Inside the ambulance's cage, two of these members span from hoop to hoop and carry the stretcher deck. With x from the vehicle's middle and z from the ground, the right hoop's inner face is an arc of 1,054.9 mm radius about x = -288, z = 1,690. The left one mirrors it. The hoops are 40 mm wide along the vehicle. Two deck beams rest on top at z = 1,203, 250 mm to each side of the middle.

With the loaded stretcher right out, each beam presses down on the rear member with 6.0 kN. There a tilt actuator also pulls at the middle with 4.9 kN forward and 1.8 kN up. The forward pull goes back into the two deck beams. We build 12 vehicles a year, so 24 pieces.

This is a beam loaded mostly downward, so I stand a rectangular tube on edge: 80 high, 40 wide, 3 mm wall, in S355, sawn to length and welded. The 40 mm matches the hoops' width, so the weld runs round without a step.

I treat the hoops as simple supports. At the middle the upright moment is 5.1 x 0.624 - 6.0 x 0.25 = 1.7 kN m, and the actuator adds 4.9 x 0.5 / 4 = 0.6 kN m sideways between the beams. That makes about 130 + 70 = 200 MPa, against a yield of 355.

The hoops lean outward as they rise, so the tube is 1,203 mm long underneath and 1,295 on top. A straight saw cut at 30° does it. Over the tube's height the arc leaves the cut by only 1 mm, which the weld fills, so a curved cope isn't worth the work.

The part in CadQuery (millimetres):

```python
"""Cross tube, drawn along z about its own middle, with x up. The hoops' arcs are worked out in the vehicle's x and z."""

import math
import cadquery as cq

WAIST = (2117, 3100, 346, 812, 1690, 1100)
SKIN = 5
BOND = 0.15
CAGE = (40, 40, 2, 4)
CROSS_TUBE = (80, 40, 3, 6)
CROSS_TOP = 1203


def flank_x(z, depth=0, section=WAIST):
    """Half the width at height z, so deep under the skin of the flank."""
    half, wide_z, flank_r = section[3:]
    return half - flank_r + math.sqrt((flank_r - depth) ** 2 - (z - wide_z) ** 2)


def rounded_bar(width, height, corner, length):
    return cq.Workplane("XY").rect(width, height).extrude(length / 2, both=True).edges("|Z").fillet(corner)


UNDER = SKIN + BOND
CROSS_ENDS = [flank_x(z, UNDER + CAGE[0]) for z in (CROSS_TOP - CROSS_TUBE[0], CROSS_TOP)]
width, height, wall, corner = CROSS_TUBE
length = sum(CROSS_ENDS) + 2 * width

tube = rounded_bar(width, height, corner, length).cut(
    rounded_bar(width - 2 * wall, height - 2 * wall, corner - wall, length)
)

# The mitred outline, seen from the side and extended past the tube in x
low, high = CROSS_ENDS
slope = (high - low) / width
x = width
z_low = (low + high) / 2 - slope * x
z_high = (low + high) / 2 + slope * x
outline = (
    cq.Workplane("XZ")
    .polyline([(-x, -z_low), (x, -z_high), (x, z_high), (-x, z_low)])
    .close()
    .extrude(height, both=True)
)

result = tube.intersect(outline)
```
